- Rear long wall of an air box over a clean chamber. It holds up one side of the slotted ceiling tray, and the roof is screwed to it.
- Datum: mid-width, the wall's outer face, and the tray's upper face. End walls are at ±670 mm; the roof's underside is at 422.6 mm.
- M4 screws at ±210 and ±630 mm: the tray's from below, 11 mm inside the outer face; the roof's from above, 14 mm inside.
- The tray's rim rises 8.8 mm outside the wall.
- Filter clips have screws 13.8 mm inside the face, at ±160 and ±480 mm, driven from below with the tray off.
- Outside, a striker on a sliding pane passes 4 mm away. It presses a switch lever, 4.4 mm wide, that crosses the wall at 660 mm on the cabinet's right, between heights 33 and 46 mm.
- Tray and lamps weigh at most 7.4 kg, on eight screws: 9 N each.
- 400 yearly.

With a striker passing 4 mm outside, every fold has to turn inward. The wall is one 1340 mm length of 1.21 mm DC01, laser-cut, folded and later welded into the air box.

Its top edge turns in 24 mm as a ledge for the roof, with four clinched M4 nuts. They must be captive, because the roof covers them.

The bottom has four separate tabs, 30 mm wide and 19 mm deep, each with a clinched nut for the tray. A full-length flange would be simpler, but it would cover the filter clips' screws 13.8 mm inside the face. The tabs at ±210 mm end at 195 mm, clear of the screws at 160 mm. Each carries 9 N at 9.8 mm from the wall: 88 N mm over 30 x 1.21² / 6 = 7.3 mm³ is 12 MPa.

Between tabs the edge stops 2.7 mm above the tray, and the tray's rim covers that gap.

An upright slot of 10 x 24 mm passes the switch lever, with room for its swing and setting.

The part in FreeCAD (millimetres):

```python
"""Rear bulkhead. Long wall of the air box: its tabs carry the diffuser, its top flange the roof.
y = 0 is the cabinet's mid-depth: the wall's outer face lies at y = 256.79, and inward is -y."""

import FreeCAD as App
import Part
from FreeCAD import Vector
import math

D = 590
H = 1885
T, T_TOP, T_CLIP, T_PLATE = 1.21, 1.52, 1.9, 4.76  # stock sheet: 18, 16 and 14 gauge, 3/16 inch
BEND_R = {T: 1.5, T_TOP: 1.6, T_CLIP: 2, T_PLATE: 5}  # inside radii
CLINCH_HOLE = {3: 4.2, 4: 5.4, 6: 8.7}
CHAMBER_X = 670
IN_Y = D / 2 - T
ROOF_Z = H - T
JAMB = 37
BOX_Y = IN_Y - JAMB  # outer faces of the air box
CEILING_Z = 1460
FLANGE, TAB_W, TAB_L = 24, 30, 19
ROOF_SCREWS = [(x, sy * (BOX_Y - 14)) for sy in (-1, 1) for x in (-630, -210, 210, 630)]
DIFFUSER_SCREWS = [(x, sy * (BOX_Y - 11)) for sy in (-1, 1) for x in (-630, -210, 210, 630)]
SWITCH_Z = 1488
SWITCH_T = 10.3
SWITCH_X = CHAMBER_X - T_PLATE - SWITCH_T / 2
STRIKER_Z = SWITCH_Z + 11.3


def folded(points, length, t=T, x=0):
    """Sheet with one square bend along a centre line of (y, z) points, as long to either side of x."""
    a, b, c = [Vector(x - length / 2, y, z) for y, z in points]
    u, v = (a - b).normalize(), (c - b).normalize()
    r = BEND_R[t] + t / 2
    center = b + (u + v) * r
    to_bend = (u + v) * (-1 / math.sqrt(2))
    h = t / 2
    outer = [a - v * h, b + u * r - v * h, b + v * r - u * h, c - u * h]
    inner = [a + v * h, b + u * r + v * h, b + v * r + u * h, c + u * h]
    edges = [
        Part.LineSegment(outer[0], outer[1]),
        Part.Arc(outer[1], center + to_bend * (r + h), outer[2]),
        Part.LineSegment(outer[2], outer[3]),
        Part.LineSegment(outer[3], inner[3]),
        Part.LineSegment(inner[3], inner[2]),
        Part.Arc(inner[2], center + to_bend * (r - h), inner[1]),
        Part.LineSegment(inner[1], inner[0]),
        Part.LineSegment(inner[0], outer[0]),
    ]
    profile = Part.Face(Part.Wire([e.toShape() for e in edges]))
    return profile.extrude(Vector(length, 0, 0))


def bores(points, d, depth=2 * T_PLATE, z=0):
    """Round holes to subtract, as deep to either side of a height."""
    return [Part.makeCylinder(d / 2, 2 * depth, Vector(x, y, z - depth)) for x, y in points]


def upright_slot(x, y, z, height, width, depth):
    """Slot to subtract, centred on x and z, cut from y towards -y."""
    r = width / 2
    s = height / 2 - r
    edges = [
        Part.LineSegment(Vector(x + r, y, z - s), Vector(x + r, y, z + s)),
        Part.Arc(Vector(x + r, y, z + s), Vector(x, y, z + s + r), Vector(x - r, y, z + s)),
        Part.LineSegment(Vector(x - r, y, z + s), Vector(x - r, y, z - s)),
        Part.Arc(Vector(x - r, y, z - s), Vector(x, y, z - s - r), Vector(x + r, y, z - s)),
    ]
    profile = Part.Face(Part.Wire([e.toShape() for e in edges]))
    return profile.extrude(Vector(0, -depth, 0))


web, top = BOX_Y - T / 2, ROOF_Z - CEILING_Z - 1.5 * T
wall = folded([(web, BEND_R[T] + T), (web, top), (BOX_Y - FLANGE, top)], 2 * CHAMBER_X)
tabs = [
    folded([(BOX_Y - TAB_L, T / 2), (web, T / 2), (web, TAB_L)], TAB_W, x=x)
    for x, _ in DIFFUSER_SCREWS[4:]
]
wall = wall.multiFuse(tabs).removeSplitter()

holes = bores(DIFFUSER_SCREWS[4:], CLINCH_HOLE[4], T)
holes += bores(ROOF_SCREWS[4:], CLINCH_HOLE[4], z=top)
# passes the switch's lever
holes.append(upright_slot(SWITCH_X, BOX_Y, STRIKER_Z + 2 - CEILING_Z - T, 24, 10, T))
wall = wall.cut(holes).removeSplitter()

result = wall
Part.show(result)
```
